Design the pinion that drives a servo's output wheel. It is the most heavily loaded pinion in the train: 0.24 N m at stall, in short spells, and up to about 480 rpm unloaded, in grease.

Measure heights from its foot, which stands on the gear below.

- It turns on a fixed, hardened and ground pin of 1.51 mm, and is lowered over it foot first.
- Output wheel: 31 teeth, module 0.4, shift -0.62, tip 12.7 mm, 7.95 mm away, toothed from 2.0 to 5.1. Ratio 31:9. It delivers 0.74 N m at stall.
- A bush face limits it at 5.3.
- It is driven by a wheel 1.7 mm thick, from 0 to 1.7. The wheel's hole has nine spaces of module 0.4 tooth form, 3.48 mm across (+0.008 / 0), with lands between them at 3.10 mm.
- The wheel must stay fixed to it for good.

Yearly need: 20,000.

The output mesh carries 0.74 / 0.00616 = 120 N. On 3.1 mm of face that makes roughly 1,800 MPa at the pitch point, which calls for a hardened case. I use 16MnCr5: turned, bore sized, hobbed, then case-hardened.

Nine teeth need a profile shift of at least 0.47 to avoid undercut; I use 0.5, with a tip of 4.67 mm.

The same teeth run the full 5.1 mm length. Over the first 1.7 mm they are turned down to 3.5 mm (0 / -0.008, gauged after hardening), and these stubs key into the wheel with a press of 0.004 to 0.020 mm. The full teeth behind them form the shoulder that the wheel is pressed against. They are 3.4 mm long, so they cover the output wheel's whole face.

The bore is 1.54 mm. It starts with 0.03 mm of play on the pin, as the press closes it slightly. The wall under the tooth roots is (3.0 - 1.54) / 2 = 0.73 mm. A small countersink at the foot leads the pin in.

CAD program (CadQuery, mm):

```python
"""Third pinion."""

import math
import cadquery as cq


class Teeth:
    def __init__(self, module, count, shift, tip):
        self.module, self.count, self.shift, self.tip = module, count, shift, tip


PINION_3 = Teeth(0.4, 9, 0.5, 4.67)
PRESSURE_ANGLE, DEDENDUM, HOB_RADIUS, BACKLASH, TOOTH_EDGE = 20, 1.25, 0.38, 0.03, 0.1
FACE_3 = 1.7
OUTPUT_FACE = 3.1
GEAR_GAP = 0.3
LARGE_SEAT = 3.5
PIN_PLAY = 0.03
PIN_PRESS = 0.01
MID_PIN_HOLE = 1.5
MID_PIN_D = MID_PIN_HOLE + PIN_PRESS


def polar(radius, angle):
    return radius * math.cos(angle), radius * math.sin(angle)


def tooth_outline(teeth, thinning=BACKLASH / 2):
    """Teeth as the hob leaves them, a little past the blank's rim: involute flanks on trochoid roots."""
    m, alpha, pitch = teeth.module, math.radians(PRESSURE_ANGLE), 2 * math.pi / teeth.count
    rolling, corner, tip = m * teeth.count / 2, m * HOB_RADIUS, teeth.tip / 2 + m / 20
    depth = m * (DEDENDUM - teeth.shift) - corner
    land = math.pi * m / 4 + thinning / 2 - (m * DEDENDUM - corner) * math.tan(alpha) - corner / math.cos(alpha)

    def root(slope):
        along = depth / math.tan(slope)
        x, y = along + corner * math.cos(slope), rolling - depth - corner * math.sin(slope)
        return math.hypot(x, y), pitch / 2 - math.atan2(x, y) - (land - along) / rolling

    def involute(radius):
        at = math.acos(rolling * math.cos(alpha) / radius)
        thick = math.pi / 2 + 2 * teeth.shift * math.tan(alpha) - thinning / m
        return radius, thick / teeth.count + math.tan(alpha) - alpha - math.tan(at) + at

    flank = [root(math.radians(slope)) for slope in (90, 70, 52, 38, 28, PRESSURE_ANGLE)]
    (floor, foot), form = flank[0], flank[-1][0]
    flank += [involute(form + (tip - form) * k / 5) for k in range(1, 6)]
    crest = flank[-1][1]
    outline = cq.Workplane("XY")
    for k in range(teeth.count):
        c = k * pitch
        outline = (
            outline.spline([polar(r, c - half) for r, half in flank])
            .lineTo(*polar(tip, c + crest))
            .spline([polar(r, c + half) for r, half in reversed(flank)])
            .lineTo(*polar(floor, c + pitch - foot))
        )
    return outline.close()


def toothed_rim(teeth, z0, z1):
    """The outside of a turned blank between two levels, with the ends of its teeth chamfered: (radius, z)."""
    rim = teeth.tip / 2
    return [(rim - TOOTH_EDGE, z0), (rim, z0 + TOOTH_EDGE), (rim, z1 - TOOTH_EDGE), (rim - TOOTH_EDGE, z1)]


def hobbed(profile, teeth):
    """A blank turned to the profile, and hobbed."""
    blank = cq.Workplane("XZ").polyline(profile).close().revolve(360, (0, 0), (0, 1))
    return blank.intersect(tooth_outline(teeth).extrude(max(z for _, z in profile)))


length = FACE_3 + GEAR_GAP + OUTPUT_FACE
seat, bore = LARGE_SEAT / 2, (MID_PIN_D + PIN_PLAY) / 2
profile = [
    (bore + TOOTH_EDGE, 0),
    (seat - TOOTH_EDGE, 0),
    (seat, TOOTH_EDGE),
    (seat, FACE_3),
    *toothed_rim(PINION_3, FACE_3, length),
    (bore, length),
    (bore, TOOTH_EDGE),
]

result = hobbed(profile, PINION_3)
```
